Staff push a rice hopper back 20 mm to free it, and pull it forward until a spring plunger locks it. This part gives them a grip and gives the plunger something to hold.

- x from the centre, y from the machine's front, z from the bench, hopper locked.
- It joins the hopper's sloping front sheet, which runs from (y 98, z 413) to (180, 315).
- Plunger: 6 mm pin along x at (112, 366), reaching from the right to x = -1.5.
- Lock brackets stand at x = -17 and 15, from y = 94 to 130 and up to z = 379; the plunger's nut reaches in to x = 9, and its 12 mm threaded barrel to x = 4.5.
- A deck lies at z = 350.
- Hand force: 100 N either way.
- Washed with the hopper.
- 300 a year.

A single upright web can do both jobs: it stands beside the plunger's bracket, and the pin passes through it. I fold it from 2 mm stainless 304, which welds to the hopper's front sheet.

The web lies at x = 1 to 3, 6 mm from the plunger's nut but only 1.5 mm from its barrel, which is all there is for weld and seating errors sideways. Its rear edge is cut to the slope of the sheet. Its slot is 7 mm wide along the hopper's travel, so the 6 mm pin holds within 0.5 mm, and 9 mm high to forgive weld and seating errors.

At y = 80 the sheet turns left into a grip 18 mm wide and 55 mm high. It ends at x = -15, 16 mm from the web, so that fingertips can hook behind it. Pushed back, it would pass the left bracket by only 2 mm. That gap would nip a finger hooked round the lower 23 mm of the grip, which runs in below the bracket's top, and once the hopper is back only the upper 32 mm could be held. The pin stops at x = -1.5 and never reaches the left bracket, so I ask the brackets' designer to leave that one off, with its two bolts and their holes in the deck. The whole 55 mm can then be held, locked or pushed back; if the bracket stays, so does the nip. A 100 N pull 10 mm from the web gives 1,000/(55 x 2²/6) = 27 MPa. The lower edge clears the deck by 6 mm, and the grip's outer corners are rounded by 5 mm.

The part in CadQuery (millimetres):

```python
"""Handle."""

import cadquery as cq

HEAVY = 2
DECK_Z = 350
FUNNEL_FRONT = [(98, 425), (98, 413), (180, 315), (180, 297)]
LOCK = (112, 366)

(y0, z0), (y1, z1) = FUNNEL_FRONT[1:3]
low, high = DECK_Z + 6, z0 - 2

# the lock's pin enters its web
handle = (
    cq.Workplane("XY", origin=(0, 0, low))
    .polyline([
        (-15, 80),
        (3, 80),
        (3, y1),
        (3 - HEAVY, y1),
        (3 - HEAVY, 80 + HEAVY),
        (-15, 80 + HEAVY),
    ])
    .close()
    .extrude(high - low)
)
handle = handle.edges("|Z and >X and <Y").fillet(2 * HEAVY)
handle = (
    handle.edges("|Z")
    .edges(cq.selectors.NearestToPointSelector((3 - HEAVY, 80 + HEAVY, (low + high) / 2)))
    .fillet(HEAVY)
)
handle = handle.edges("|Y and <X").fillet(5)

side = (
    cq.Workplane("YZ")
    .polyline([
        (70, low),
        (y0 + (y1 - y0) * (z0 - low) / (z0 - z1), low),
        (y0 + (y1 - y0) * (z0 - high) / (z0 - z1), high),
        (70, high),
    ])
    .close()
    .extrude(20, both=True)
)
slot = (
    cq.Workplane("YZ", origin=(3, 0, 0))
    .center(*LOCK)
    .slot2D(9, 7, 90)
    .extrude(-HEAVY)
)

result = handle.intersect(side).cut(slot)
```
